- An unused cable gland must stay shut against an explosion of 30 bar until a cable is fitted. This part shuts it, and is then thrown away.
- On one side lies a rubber seal with an open bore, pressed against it. On the other lies a flat steel ring, 16.2 mm outside and 12 mm inside, which backs it.
- It drops in through an M18 x 1.5 female thread, whose crests leave 16.38 mm, into a 16.5 mm bore. It must tip out again by hand.
- Its thickness holds the gland's nipple back: 5 mm of thread would engage without it, and at least 3.5 mm must remain.
- Outdoor use, -40 to +100 °C. 10,000 a year.

A flat disc is enough, since the ring behind it takes the thrust. It is blanked from stainless 304 strip, which doesn't rust while a spare entry waits, and tumbled so that no burr cuts the rubber. Then it is blackened.

The diameter of 16.2 mm passes the thread crests with 0.09 mm a side and still covers the ring.

Thickness follows from the 12 mm hole that it spans. As a simply supported plate under 3 MPa, it sees 1.24 × 3 × (6 / t)². At 1 mm that is 134 MPa, against a yield of about 205 MPa. At 0.8 mm it would be 209 MPa, too much. One millimetre leaves 4 mm of the nipple's thread engaged, above the 3.5 mm asked.

The model, in CadQuery:

```python
"""Blanking disc. Shuts the gland until a cable is fitted."""

import cadquery as cq

CHAMBER_D = 16.5
WASHER_D = CHAMBER_D - 0.3
DISC_T = 1

disc = cq.Workplane("XY").circle(WASHER_D / 2).extrude(DISC_T)

result = disc
```
